At each rear corner of a remote-controlled mower's welded frame, an upright joins the base to the roof and holds the body panels; 600 are needed a year, and they live outdoors. Measured from its foot, a cross tube 30 mm wide and 40 mm high meets its inboard face from 0 to 40 mm, and a 30 mm square roof rail, falling rearward at 11 degrees, meets its front face with the rail's top edge at 276 mm. A side panel takes 4.8 mm tapping screws at 147 and 253 mm, a rear panel takes them at 25, 125 and 225 mm, all 15 mm from the outer corner, and nothing may stand above the roof's slope; the load is only the panels and the roof frame.

The post carries little, so the joints decide its section. A 30 × 30 × 2 tube of S235 matches the roof rail's width and gives both panels a flat face. It is sawn square at the foot and at 11 degrees at the top, which continues the roof's slope. Its length is 273 mm on the centre line, with its cap. Left open, the top would be a mouth 26 mm wide that nothing covers, so rain would run down the bare inside of the tube and could seep out through the inboard pilot holes. The tube is therefore cut to 271 mm and closed with a 2 mm plate, 30 × 30.5 mm, welded on all round, which ends flush with the roof's slope. The weld is ground flush with the post's faces, because both panels and the end of the roof rail lie against them there; the foot stays open as a drain.

The screw holes are 3.8 mm pilots for the 4.8 mm tapping screws. The two for the side panel go through both side walls, so one drilled post fits either corner of the machine. The three for the rear panel pierce only the rear wall. Holes in neighbouring faces are at least 22 mm apart in height, so the screws don't meet inside the tube. Sawing, a drilling jig and the cap are all it needs before it is welded into the frame.

The part in build123d (millimetres):

```python
"""Rear post, lying along x: its foot is at x = 0 and its rear face looks to -z.

Names that end in _X or _Z are places on the machine, whose nose points to -x; the foot stands at BASE_Z.
"""

import math
from typing import NamedTuple
from build123d import *

def cos(a):
    return math.cos(math.radians(a))


def tan(a):
    return math.tan(math.radians(a))


UP = (Align.CENTER, Align.CENTER, Align.MIN)
NOSE_X, PEAK_X, TAIL_X = -508, 40, 556
BASE_Z, EAVE_Z = 325, 564
FRONT_SLOPE = 13.5
REAR_SLOPE = 11
POST = 30
TUBE_WALL = 2
CAP_T = 2
CAP_RISE = CAP_T / cos(REAR_SLOPE)  # the sloping cap's thickness, measured along the post
PEAK_Z = EAVE_Z + (PEAK_X - NOSE_X) * tan(FRONT_SLOPE)
REAR_POST_X = TAIL_X - POST / 2
PILOT = 3.8
SIDE_SCREWS_Z = (472, 578)
REAR_SCREWS_Z = (350, 450, 550)


def roof(x):
    """Height of the frame's top at x."""
    return PEAK_Z - (PEAK_X - x) * tan(FRONT_SLOPE) if x < PEAK_X else PEAK_Z - (x - PEAK_X) * tan(REAR_SLOPE)


def face_to(point, way, x=None):
    """A place with its z axis along way."""
    return Plane(origin=point, z_dir=way, x_dir=x or ((0, 1, 0) if abs(Vector(way).normalized().X) > 0.9 else (1, 0, 0))).location


class Cut(NamedTuple):
    """A length of stock along x, w wide and h high. An end is (mitre, bevel); a hole is (mouth, way, diameter, depth)."""
    w: float
    h: float
    wall: float
    length: float
    start: tuple = (0, 0)
    end: tuple = (0, 0)
    holes: tuple = ()


def across(x, z, d, w):
    return (x, -w / 2, z), (0, 1, 0), d, w


REAR_POST = Cut(POST, POST, TUBE_WALL, roof(REAR_POST_X) - BASE_Z - CAP_RISE, end=(0, REAR_SLOPE), holes=(
    *(across(z - BASE_Z, 0, PILOT, POST) for z in SIDE_SCREWS_Z),
    *(((z - BASE_Z, 0, -POST / 2), (0, 0, 1), PILOT, TUBE_WALL) for z in REAR_SCREWS_Z)))
cut = REAR_POST

with BuildPart() as piece:
    with BuildSketch(Plane.YZ.offset(-cut.w - cut.h)):
        if cut.wall:
            RectangleRounded(cut.w, cut.h, 1.5 * cut.wall)
            RectangleRounded(cut.w - 2 * cut.wall, cut.h - 2 * cut.wall, 0.5 * cut.wall, mode=Mode.SUBTRACT)
        else:
            Rectangle(cut.w, cut.h)
    extrude(amount=cut.length + 2 * (cut.w + cut.h))
    for x, (mitre, bevel), keep in ((0, cut.start, Keep.TOP), (cut.length, cut.end, Keep.BOTTOM)):
        split(bisect_by=Plane((x, 0, 0), z_dir=(1, -tan(mitre), -tan(bevel))), keep=keep)
    for mouth, way, d, depth in cut.holes:
        with Locations(face_to(mouth, way)):
            Cylinder(d / 2, depth, align=UP, mode=Mode.SUBTRACT)
    with BuildPart():  # the cap, welded on all round and ground flush; it keeps the rain out
        with BuildSketch(Plane.YZ.offset(cut.length - POST)):
            RectangleRounded(cut.w, cut.h, 1.5 * cut.wall)
        extrude(amount=2 * POST)
        for x, keep in ((cut.length, Keep.TOP), (cut.length + CAP_RISE, Keep.BOTTOM)):
            split(bisect_by=Plane((x, 0, 0), z_dir=(1, 0, -tan(REAR_SLOPE))), keep=keep)

result = piece.part
```
